- Arm that swings a dark glass into the line of sight of a ship's compass. Two share one pivot, one behind the other, with thin spacers 9 mm across between them.
- Datum: the pivot's axis, seen by the user; x right, z up, arm in its working position.
- Pivot: a plain pin 4.96 mm across.
- Glass: a disc 32 mm across and 2 mm thick, centred at (44, 9.5), with a straight lower edge at z = 3.45.
- Rest: the flat head of a column, at z = 1.5 from x = 7 to 14. Below it the column's left side is at x = 7, with a notch up to 2.5 mm deep from z = -1 to -16.5. The column leans away from the user towards its foot: it is wholly behind the front arm below z = -24, and behind the rear arm below z = -30.
- It must swing up and over, and hang beside the column when not wanted.
- Finger loads only. Salt spray, sun; non-magnetic.
- 600 a year.

The arm is flat, so it is laser cut from brass C260 sheet 3.42 mm thick, then reamed, milled and painted. The pivot hole and the faces round it are masked from the paint, as the pin has only 0.04 mm of play. No casting pattern is needed, and the faces are already flat for the spacers.

The glass drops into a rebate milled 2 mm deep in the back, which leaves a 1.4 mm lip in front. The rebate has 0.25 mm of room round the glass for cement, and 1.25 mm corner radii that a small cutter can make. The window is 31 mm across inside a rim of 17.5 mm radius.

The lower edge is straight at z = 1.5 mm, so it lies flat on the column's head and sets the glass at the right height without a separate stop. Swung right over, the arm's corner enters the column's notch. The front arm's other edge comes to rest on the notch's lower end; the rear arm stops 6° sooner, where its rim meets the column. The eye has a 5 mm hole and a 4.5 mm outer radius, the same as the spacers, so the friction faces match.

The model, in CadQuery:

```python
"""Shade frame. The glass is cemented into the rebate in its back.

It is drawn lying on its back, with the pivot's axis as z: y here is the brief's z, and the back is at z = 0.
The places below are from the middle of the azimuth ring's top, on which the column stands; FROM_EYE shifts them to the pivot.
"""

import math

import cadquery as cq

M5 = 5
THICK_PLATE = 3.42
COLUMN_H = 74
ARM_AT = (-44, 72.5)
EYE_R = 4.5
ARM_TOP, ARM_END, ARM_CORNER_X, ARM_HEEL = 82, 25.5, -41, (-47.5, 75)
SHADE_R, SHADE_GLASS_R, SHADE_SILL = 17.5, 15.5, 76.5
REBATE, REBATE_ROUND, DARK_GLASS_T = 0.8, 1.25, 2
FROM_EYE = (-ARM_AT[0], -ARM_AT[1], 0)


def arm():
    """An arm rests on the column's head, and swings aside about its eye."""
    bar = (
        cq.Workplane("XY", origin=FROM_EYE)
        .polyline([(ARM_AT[0], COLUMN_H), (ARM_END, COLUMN_H), (ARM_END, ARM_TOP), (ARM_CORNER_X, ARM_TOP), ARM_HEEL])
        .close()
        .extrude(THICK_PLATE)
    )
    return cq.Workplane("XY").circle(EYE_R).extrude(THICK_PLATE).union(bar)


def shade_disc(radius, sill, thickness):
    """A disc centred on the arm's top edge and cut off straight at the sill."""
    half = math.sqrt(radius**2 - (ARM_TOP - sill) ** 2)
    return (
        cq.Workplane("XY", origin=FROM_EYE)
        .moveTo(-half, sill)
        .threePointArc((0, ARM_TOP + radius), (half, sill))
        .close()
        .extrude(thickness)
    )


window = shade_disc(SHADE_GLASS_R, SHADE_SILL, THICK_PLATE)
rebate = (
    shade_disc(SHADE_GLASS_R + REBATE, SHADE_SILL - REBATE, DARK_GLASS_T)
    .edges("|Z")
    .fillet(REBATE_ROUND)
)

result = (
    arm()
    .union(shade_disc(SHADE_R, COLUMN_H, THICK_PLATE))
    .cut(window)
    .cut(rebate)
    .faces("<Z")
    .workplane(origin=(0, 0, 0))
    .hole(M5)
)
```
